Four short dummy barrels at the end of a toy robot's right forearm. They shoot nothing.

- Datum: the end of the forearm, on its axis; outward is positive.
- The forearm is two shells that close round this part. Its end has an eight-sided hole, 14.8 mm across flats. Inside, the end wall's inner face is at −1.8 mm and a rib crosses the arm at −3.25 mm. The part must be held between them and must not turn.
- The toy also has darts with a 4.4 mm shaft, whose tail tapers to 1.4 mm over the last 3 mm. A child will try to load them here, and they must not go in.
- A 67 N pull or push on the barrels.
- No sharp rims. Indoor use.
- 100,000 a year.

The flange, the keyed base and all four barrels lie along one axis, so a single injection moulding in ABS does the job and the mould opens straight.

A flange 16.8 mm across and 1.2 mm thick fits between wall and rib with 0.25 mm of play. It overlaps the hole by 1 mm at the flats. That leaves about 40 mm² of contact, so 67 N presses with only 1.7 MPa. The base, 14.6 mm across flats, stops the part from turning.

The barrels are 6 mm thick and stand out 6.2 mm. On an 8.2 mm circle they just run into one another, which stiffens them, and a round core joins them in the middle. Their bores are 3.2 mm, too narrow for a dart's shaft, and end blind 2 mm from the back. Only the point of a dart's tail enters, by about 2 mm, and its taper is too blunt to wedge there.

A 2.8 mm hole from behind hollows the core. It leaves 1.1 mm to each bore and 1.4 mm under the front, so the middle does not sink.

Square corners at the barrels' rims, outside and at the bores, would miss the need for no sharp rims. Both edges of each muzzle therefore have a 0.3 mm radius; of the 1.3 mm wall there, 0.7 mm stays flat. The bores widen to 3.8 mm at the very front, still too narrow for a dart's shaft.

The part in CadQuery (millimetres):

```python
"""Gun barrels. Along z from the end of the forearm: flange, eight-sided base and four barrels."""

import math
import cadquery as cq


def slope(angle):
    return math.tan(math.radians(angle))


WALL = 1.25
RIB_DRAFT = 0.6
GUN_AF = 14.6
BARREL_D, BARREL_BORE, BARREL_L, BARREL_CIRCLE = 6, 3.2, 6.2, 8.2
RIM_R = 0.3  # on both edges of each muzzle


def post(d, h0, h1, draft):
    """A round post or hole on the z axis, d across at height h0, widening by the draft toward h1."""
    length = abs(h1 - h0)
    return cq.Workplane(
        obj=cq.Solid.makeCone(
            d / 2, d / 2 + slope(draft) * length, length, cq.Vector(0, 0, h0), cq.Vector(0, 0, math.copysign(1, h1 - h0))
        )
    )


# One barrel, rounded before it runs into its neighbours
barrel = (
    post(BARREL_D, -0.5, BARREL_L, -RIB_DRAFT)
    .faces(">Z").edges().fillet(RIM_R)
    .translate((BARREL_CIRCLE / 2, 0, 0))
)

bore = cq.Workplane(
    obj=cq.Solid.makeCone(
        BARREL_BORE / 2 - 0.1, BARREL_BORE / 2, BARREL_L + 1, cq.Vector(BARREL_CIRCLE / 2, 0, -1), cq.Vector(0, 0, 1)
    )
)

gun = cq.Workplane("XY", origin=(0, 0, -WALL - 0.55)).circle(GUN_AF / 2 + 1.1).extrude(-1.2)
# The base has its corners on the axes, so that the flats of the hole it fits have draft in the forearm's two shells
gun = gun.union(
    cq.Workplane("XY", origin=(0, 0, -WALL - 0.6))
    .polygon(8, GUN_AF / math.cos(math.pi / 8))
    .extrude(WALL + 0.6 - 0.4)
)
for k in range(4):
    gun = gun.union(barrel.rotate((0, 0, 0), (0, 0, 1), 22.5 + 90 * k))
gun = gun.union(post(BARREL_CIRCLE + 1.8, -0.5, BARREL_L - 0.8, -RIB_DRAFT))
gun = gun.cut(post(2.8, BARREL_L - 2.2, -5, RIB_DRAFT))
for k in range(4):
    gun = gun.cut(bore.rotate((0, 0, 0), (0, 0, 1), 22.5 + 90 * k))

# The bores' edges are the four smallest on the front
result = gun.faces(">Z").edges(cq.selectors.RadiusNthSelector(0)).fillet(RIM_R)
```
